- Closes an unused, live tapping terminal on a transformer coil against dust and damp.
- Datum: the flat top of the resin boss round the terminal, about 22 mm across.
- In its middle stands a brass insert, 16 mm across and 1 mm proud, with an M8 thread 19 mm deep from its own face.
- The plug must seal on the resin, not on the brass.
- Fitters take it out with an ordinary screwdriver when the ratio is changed, and put it back by hand.
- It must be insulating and self-extinguishing, without sharp outer edges.
- Mine air, dusty and damp, beside a warm coil.
- 1800 a year, all alike.

At 1800 a year a small mould pays, and cap, seal and thread come out as one piece. PA6 V0 is tough enough for a thread and self-extinguishing.

The cap is 22 mm across and 10 high. Its rim, 2.6 mm thick, comes down on the resin 0.4 mm outside the brass, and the hollow above clears the insert's proud face. The M8 stem reaches 16 mm below the rim, which is 17 into the insert, so the rim seats before the stem can bottom.

Thick plastic would sink and warp, so the stem is cored from below with a 4.5 mm pin. The faces that draw straight have 1° of draft. The mould parts at the rim and the stem unscrews from its core.

A slot of 9 x 1.6 mm, 1.2 deep, takes the screwdriver, with 1.5 mm of floor under it. The top edge has a 6 mm radius.

CAD program (FreeCAD, mm):

```python
"""Tap plug. A cored cap with a screwdriver slot, on a hollow M8 stem; its rim seats on the resin round the insert."""

import math
import FreeCAD as App
import Part
from FreeCAD import Vector

TAP_INSERT = (8, 16, 28, 19, 22)
PLUG_D, PLUG_H, PLUG_R = 22, 10, 6
PLUG_STEM, PLUG_THREAD_IN, PLUG_WALL, PLUG_CORE, PLUG_DRAFT, PLUG_SLOT = 16, 3, 2.6, 4.5, 1, (9, 1.6, 1.2)
PLUG_FLOOR, PLUG_ROOT_R = 1.5, 0.5  # floor: under the slot
COARSE = {2.5: 0.45, 6: 1, 8: 1.25, 10: 1.5, 12: 1.75, 16: 2}

rim, stem, pin, roof = PLUG_D / 2, TAP_INSERT[0] / 2, PLUG_CORE / 2, PLUG_H - PLUG_WALL
lean, lead = math.tan(math.radians(PLUG_DRAFT)), COARSE[8] / 2
pin_end = PLUG_H - PLUG_SLOT[2] - PLUG_FLOOR

# x, z and corner radius
section = [
    (0, PLUG_H, 0),
    (0, pin_end, 0),
    (pin - lean * (pin_end + PLUG_STEM), pin_end, PLUG_ROOT_R),
    (pin, -PLUG_STEM, 0),
    (stem - lead, -PLUG_STEM, 0),
    (stem, lead - PLUG_STEM, 0),
    (stem, PLUG_THREAD_IN, 0),
    (stem + lean * (roof - PLUG_THREAD_IN), roof, PLUG_ROOT_R),
    (rim - PLUG_WALL - lean * roof, roof, PLUG_R - PLUG_WALL),
    (rim - PLUG_WALL, 0, 0),
    (rim, 0, 0),
    (rim - lean * PLUG_H, PLUG_H, PLUG_R),
]
points = [Vector(x, 0, z) for x, z, radius in section]

edges = []
start = points[0]
for i in range(1, len(points)):
    corner, radius = points[i], section[i][2]
    if radius:
        back = (points[i - 1] - corner).normalize()
        ahead = (points[(i + 1) % len(points)] - corner).normalize()
        half = back.getAngle(ahead) / 2
        reach = radius / math.tan(half)
        first, last = corner + back * reach, corner + ahead * reach
        middle = corner + (back + ahead).normalize() * (radius / math.sin(half) - radius)
        edges.append(Part.LineSegment(start, first).toShape())
        edges.append(Part.Arc(first, middle, last).toShape())
        start = last
    else:
        edges.append(Part.LineSegment(start, corner).toShape())
        start = corner
edges.append(Part.LineSegment(start, points[0]).toShape())
piece = Part.Face(Part.Wire(edges)).revolve(Vector(0, 0, 0), Vector(0, 0, 1), 360)


def slot_outline(depth):
    """The slot's drafted rectangle at a depth below the top."""
    x, y, z = PLUG_SLOT[0] / 2 - lean * depth, PLUG_SLOT[1] / 2 - lean * depth, PLUG_H - depth
    return Part.makePolygon([Vector(-x, -y, z), Vector(x, -y, z), Vector(x, y, z), Vector(-x, y, z), Vector(-x, -y, z)])


slot = Part.makeLoft([slot_outline(0), slot_outline(PLUG_SLOT[2])], True, True)
slot = slot.makeFillet(PLUG_SLOT[1] / 4, [e for e in slot.Edges if e.CenterOfMass.z < PLUG_H - 0.1])

result = piece.cut(slot)
Part.show(result)
```
